- Carries the rotor and propeller of a small outrunner motor. Datum: the motor's mounting face, z = 0.
- Runs in two bearings of 4 mm bore, at z = 2 to 6 and 9.5 to 13.5. Their inner rings are 5.6 across outside, with 0.2 chamfers.
- The rotor's bell has a 5.5 bore from z = 15.2 to 19 and must not slip down the shaft.
- A propeller hub, 7 high with a 5.1 bore, sits on the bell at z = 19. An M5 nut 7 high clamps it.
- From below, an M2.5 screw with a washer at z = 1.2 and an O-ring preloads the lower bearing.
- Thrust 16 N upward; fast flips bend it by 0.3 N m at the upper bearing.
- Wet grass and dust. 16,000 needed yearly.

Bending is greatest at the upper bearing. There the shaft is 3.99 across: 300 N mm / 6.2 mm³ = 48 MPa, reversed at every turn of the shaft while a flip lasts. Even doubled for the notch at the journal's root, 96 MPa, it stays well under the 300 MPa or more that hardened 420 endures in rotating bending. Stainless 420 resists wet grass and can be hardened. The shaft is turned from both ends, hardened and tempered, then journal and press seat are ground in one setting so that they share an axis.

The M2.5 hole from below ends at z = 9.3, just short of the upper bearing, so the loaded section is solid. A 0.2 mm fillet at the journal's root fits inside the bearing's chamfer. The land above it is 5.4 across and touches only the inner ring.

A 7 mm collar stops the bell and takes the nut's clamp. Above it a 5.53 seat presses 0.03 tight into the bell. The M5 stud ends at z = 33.5, half a millimetre past the nut.

CAD program (build123d, mm):

```python
"""Shaft."""

from build123d import *

TUBE_TOP = 13.5
BEARING_BORE = 4
BELL_CEILING = 15.2
PROP_SEAT = 19
SHAFT_PRESS_D, SHAFT_TIGHT, COLLAR_D, LAND_D, SHAFT_FOOT, SHAFT_TIP = 5.5, 0.03, 7, 5.4, 1.2, 33.5
STUD_D = 5
KEEPER_D = 2.5
KEEPER_THREAD = 6
KEEPER_DRILLED = 7.5
JOURNAL_ROOT = 0.2


def outline(corners, radius=0):
    """A face inside the corners (x, y) or (x, y, radius)."""
    if sum(a[0] * b[1] - a[1] * b[0] for a, b in zip(corners, corners[1:] + corners[:1])) < 0:
        corners = corners[::-1]
    radii = [c[2] if len(c) > 2 else radius for c in corners]
    with BuildLine() as line:
        if any(radii):
            FilletPolyline(*[c[:2] for c in corners], radius=radii, close=True)
        else:
            Polyline(*[c[:2] for c in corners], close=True)
    return Face(line.wire())


def turned(profile):
    """A body of revolution about z from its half section (r, z)."""
    with BuildPart() as piece:
        with BuildSketch(Plane.XZ):
            add(outline(profile))
        revolve(axis=Axis.Z)
    return piece.part


JOURNAL_D = BEARING_BORE - 0.01
SHAFT_OUTSIDE = [(JOURNAL_D / 2 - 0.2, SHAFT_FOOT), (JOURNAL_D / 2, SHAFT_FOOT + 0.3), (JOURNAL_D / 2, TUBE_TOP), (LAND_D / 2, TUBE_TOP), (LAND_D / 2, TUBE_TOP + 0.4),
                 (COLLAR_D / 2, TUBE_TOP + 0.4), (COLLAR_D / 2, BELL_CEILING), ((SHAFT_PRESS_D + SHAFT_TIGHT) / 2, BELL_CEILING),
                 ((SHAFT_PRESS_D + SHAFT_TIGHT) / 2, PROP_SEAT - 0.8), (STUD_D / 2, PROP_SEAT - 0.2), (STUD_D / 2, SHAFT_TIP - 0.6), (STUD_D / 2 - 0.6, SHAFT_TIP)]

core, tapped, drilled = 2.05 / 2, SHAFT_FOOT + KEEPER_THREAD, SHAFT_FOOT + KEEPER_DRILLED  # M2.5
with BuildPart() as shaft:
    add(turned(SHAFT_OUTSIDE + [(0, SHAFT_TIP), (0, drilled + 0.6), (core, drilled), (core, tapped), (KEEPER_D / 2, tapped), (KEEPER_D / 2, SHAFT_FOOT)]))
    fillet(shaft.edges().filter_by(GeomType.CIRCLE).filter_by_position(Axis.Z, TUBE_TOP, TUBE_TOP).sort_by(SortBy.RADIUS)[0], JOURNAL_ROOT)

result = shaft.part
```
